The pinion sits on the motor of a toy quadcopter's rotor drive and turns at up to 35,000 rpm with 1.4 mN m. Count heights from the motor's face. The shaft is 1 mm thick, stands 5 mm out and has a knurl that rises to 1.1 mm; the first 1 mm lies inside a plate with a 6.4 mm hole, through which the pinion must pass once fitted.

It drives an acetal gear at 11.1 mm centres, which may come out 0.1 mm closer or wider. That gear has 64 teeth of module 0.3 at 20°, shifted -0.45, with an addendum of 1.15 modules and 0.1 mm of backlash already taken from its teeth. They lie from 1.8 to 3.8 mm up, and rise by 0.6 mm in flight. The reduction is to be 6.4:1. Volume is 400,000 a year.

A ratio of 6.4 on 64 teeth means ten teeth here. So few would be undercut at 20°, so the profile is shifted outward by 0.45 module; about 0.41 is needed for teeth of standard height. That also balances the gear's shift and keeps the standard centre distance.

It is moulded in nylon, since unlike plastics wear less on each other than acetal on acetal. The tooth load is only 1.4/1.5 = 0.9 N.

The pinion is 3.4 mm wide and sits from 1.3 to 4.7 mm above the motor, so the gear stays fully in mesh when it rises. It is 3.8 mm across the tips and passes the plate easily. The roots leave 0.15 mm to the gear's tips, enough for the closer centres.

The 0.99 mm bore is pressed over the knurl, which bites into it, and 0.65 mm of nylon remains under the tooth roots. Both ends have a lead-in, so it fits either way up.

CAD program (OpenSCAD, mm):

```openscad
// Pinion. Here z = 0 is its lower end, which sits 1.3 mm above the motor's face.

$fn = 96;

MODULE = 0.3;
PINION_TEETH = 10;
SHIFT = 0.45;
PRESSURE_ANGLE = 20;
PINION_ADDENDUM = 0.95;
DEDENDUM = 1.65;
PINION_BORE = 0.99;  // the knurl on the motor's shaft rises to 1.1 and bites into it; drawn plain
PINION_W = 3.4;
LEAD_IN = 0.3;
eps = 0.01;

function lean(height, angle) = height * tan(angle);

// The involute's polar angle, in degrees, where its pressure angle is a.
function involute(a) = tan(a) * 180 / PI - a;

// The centre of the circle through three points.
function centre(a, b, c) =
    let (u = b - a, v = c - a, uu = u * u, vv = v * v)
    a + [v.y * uu - u.y * vv, u.x * vv - v.x * uu] / (2 * cross(u, v));

// Points on the arc from a through b to c.
function arc(a, b, c, count = 12) =
    let (
        m = centre(a, b, c),
        r = norm(a - m),
        start = atan2(a.y - m.y, a.x - m.x),
        end = atan2(c.y - m.y, c.x - m.x),
        sweep = (end - start + 540) % 360 - 180
    )
    [for (k = [0:count]) m + r * [cos(start + sweep * k / count), sin(start + sweep * k / count)]];

// A disc with involute teeth, one of them on +x.
module toothed(count, shift, addendum, thinner) {
    angle = PRESSURE_ANGLE;
    pitch = MODULE * count / 2;
    base = pitch * cos(angle);
    root = pitch - MODULE * (DEDENDUM - shift);
    tip = pitch + MODULE * (addendum + shift);
    low = max(base, root);
    mid = (low + tip) / 2;

    function flank(radius, tooth, side) =
        let (
            roll = acos(min(base / radius, 1)),
            half = (90 + (2 * shift * tan(angle) - thinner / MODULE) * 180 / PI) / count
                + involute(angle) - involute(roll),
            a = 360 * tooth / count + side * half
        )
        radius * [cos(a), sin(a)];

    polygon([
        for (tooth = [0:count - 1]) each concat(
            root < base ? [flank(root, tooth, -1)] : [],
            arc(flank(low, tooth, -1), flank(mid, tooth, -1), flank(tip, tooth, -1)),
            arc(flank(tip, tooth, 1), flank(mid, tooth, 1), flank(low, tooth, 1)),
            root < base ? [flank(root, tooth, 1)] : []
        )
    ]);
}

// A plain bore for a press fit, going up from z = 0, with a lead-in there.
module seat(d, depth) {
    translate([0, 0, -eps]) {
        cylinder(d = d, h = depth + 2 * eps);
        cylinder(
            r1 = d / 2 - 0.1 + lean(LEAD_IN + 0.2 + eps, 30),
            r2 = d / 2 - 0.1,
            h = LEAD_IN + 0.2 + eps
        );
    }
}

difference() {
    linear_extrude(PINION_W)
        toothed(PINION_TEETH, SHIFT, PINION_ADDENDUM, 0);
    seat(PINION_BORE, PINION_W / 2);
    translate([0, 0, PINION_W])
        mirror([0, 0, 1])
            seat(PINION_BORE, PINION_W / 2);
}
```
